A spraying helicopter lands on two runners, often in stubble or mud. The datum is the front leg's axis at the runner's height. Legs stand at 0 and 400 mm behind it, each in a joint that slides over the runner with a 20.3 mm bore and is crossed by a horizontal M4 bolt. A third socket of the same bore, 98 mm higher, opens forward on the front leg; its floor is 12 mm ahead of the leg's axis, its mouth 37 mm and its bolt 26 mm. In a 3 g landing on a stone, one runner takes 630 N midway between the legs. The front must ride over stalks without digging in. Yearly need: 400.

The upper socket lets the runner's front end close into a loop. The tube runs forward, turns up through half a circle of 49 mm radius and comes back into the socket. There is no open end to dig in, and the nose is held at two heights.

The tube is 20 x 1.5 mm 6061. A stone at mid-span gives 630 x 0.4 / 4 = 63 N m, and 63,000 / 375 mm³ = 168 MPa, against a yield of about 275. The bolt holes are 4.5 mm and horizontal, so they lie where vertical bending is least.

The single bend is 2.45 diameters, an ordinary job on a mandrel bender, best done before the tube is aged to full hardness. The rear end stays straight and runs 60 mm past the leg, so both joints can be slid on from there.

The part in CadQuery (millimetres):

```python
"""Skid. X forward, Z up; the front leg's axis, the brief's datum, is at x = 168, and the runner's centre line at z = 0."""

import cadquery as cq

CLEAR = {3: 3.4, 4: 4.5, 5: 5.5, 6: 6.6, 8: 9}  # ISO 273 medium
TUBE_D = 20
TUBE_WALL = 1.5
TEE_D = 28
LEG_X = (-232, 168)
SKID_X = (-292, 329)
LOOP_R = 49
SOCKET_START = 12
SOCKET_BOLT = 26

SKID_RETURN = LEG_X[1] + SOCKET_START

line = (
    cq.Workplane("XZ")
    .moveTo(SKID_X[0], 0)
    .lineTo(SKID_X[1], 0)
    .threePointArc((SKID_X[1] + LOOP_R, LOOP_R), (SKID_X[1], 2 * LOOP_R))
    .lineTo(SKID_RETURN, 2 * LOOP_R)
)

holes = (
    cq.Workplane("XZ")
    .pushPoints([(x, 0) for x in LEG_X] + [(LEG_X[1] + SOCKET_BOLT, 2 * LOOP_R)])
    .circle(CLEAR[4] / 2)
    .extrude(TEE_D / 2, both=True)
)

skid = (
    cq.Workplane("YZ", origin=(SKID_X[0], 0, 0))
    .circle(TUBE_D / 2)
    .circle(TUBE_D / 2 - TUBE_WALL)
    .sweep(line)
    .cut(holes)
)

result = skid
```
